Two small mitre gears in a robot's wrist must turn together, one on each side of the wrist's bending joint. The part that joins them runs along that joint's axis. Measured from the first gear's apex:

- First gear: 10 mm bore with a 1 mm deep flat, from 10 to 21 mm.
- Ball bearing 10 × 26 × 8 from 21 to 29 mm.
- Second gear, same bore and facing the same way, from 71 to 82 mm.
- Ball bearing 8 × 22 × 7 from 82 to 89 mm.
- Between them it passes a 22 mm hole.
- Torque 7.7 N m in both directions; tooth force about 700 N at each gear, acting 11.4 mm from its apex.
- Gears and bearings must go on from the two ends.

Demand is 400 a year.

Each seat's diameter is set by what sits on it, so the real choices are the middle, the shoulders and the steel.

I turn it from 42CrMo4, 79 mm long. The ends are 10 mm, slightly over size for a light press, and the middle is 13 mm. That gives one shoulder at 29 mm for the first bearing and another at 71 mm for the second gear. The last 7 mm drop to 8 mm for the small bearing, so the second gear slides over it from that end. Bearing and first gear go on from the other.

The torque goes through flats, 1 mm deep, milled on the same side. Counting only the 9 mm circle that fits inside a flatted section, 7.7 N m makes 54 MPa of shear.

Bending is worse: the two tooth forces together put up to 8,700 N mm on the second gear's seat, or 122 MPa on that circle, and it reverses every turn. A tempered alloy steel bears that for good.

The model, in CadQuery:

```python
"""Through shaft, along z; the first gear's apex is at z = 40."""

import cadquery as cq


def k5(d):
    """A journal for a ball or roller bearing, at the middle of its tolerance."""
    return d + (0.004 if d <= 10 else 0.005 if d <= 18 else 0.007 if d <= 50 else 0.01)


def shaft_flat(d, start, end):
    return cq.Workplane("XY", origin=(d / 2 - FLAT, 0, start)).box(FLAT + 0.5, 24, end - start, centered=(False, True, False))


FLAT = 1
DRIVE6_Y = 101
HUB_BEARING_WIDTH = 8
CAP_BEARING_BORE, CAP_BEARING_WIDTH = 8, 7
MITRE_BACK = 21  # from the apex to the hub's end
MITRE_BORE = 10
MITRE_NOSE = 10
HAND_Y = 40
HUB_BEARING_AT, CAP_BEARING_AT = HAND_Y + MITRE_BACK, DRIVE6_Y + MITRE_BACK
CHAMFER = 0.3

start = HAND_Y + MITRE_NOSE
collar_start, collar_end = HUB_BEARING_AT + HUB_BEARING_WIDTH, DRIVE6_Y + MITRE_NOSE
end = CAP_BEARING_AT + CAP_BEARING_WIDTH
gear_r, collar_r, cap_r = k5(MITRE_BORE) / 2, 13 / 2, k5(CAP_BEARING_BORE) / 2

# Turned outline (radius, z), with a lead-in on each outer corner
shaft = (
    cq.Workplane("XZ")
    .polyline([
        (0, start),
        (gear_r - CHAMFER, start),
        (gear_r, start + CHAMFER),
        (gear_r, collar_start),
        (collar_r - CHAMFER, collar_start),
        (collar_r, collar_start + CHAMFER),
        (collar_r, collar_end - CHAMFER),
        (collar_r - CHAMFER, collar_end),
        (gear_r, collar_end),
        (gear_r, CAP_BEARING_AT - CHAMFER),
        (gear_r - CHAMFER, CAP_BEARING_AT),
        (cap_r, CAP_BEARING_AT),
        (cap_r, end - CHAMFER),
        (cap_r - CHAMFER, end),
        (0, end),
    ])
    .close()
    .revolve(360, (0, 0, 0), (0, 1, 0))
)

result = (
    shaft
    .cut(shaft_flat(MITRE_BORE, HAND_Y + MITRE_NOSE - 2, HUB_BEARING_AT))
    .cut(shaft_flat(MITRE_BORE, DRIVE6_Y + MITRE_NOSE, CAP_BEARING_AT))
)
```
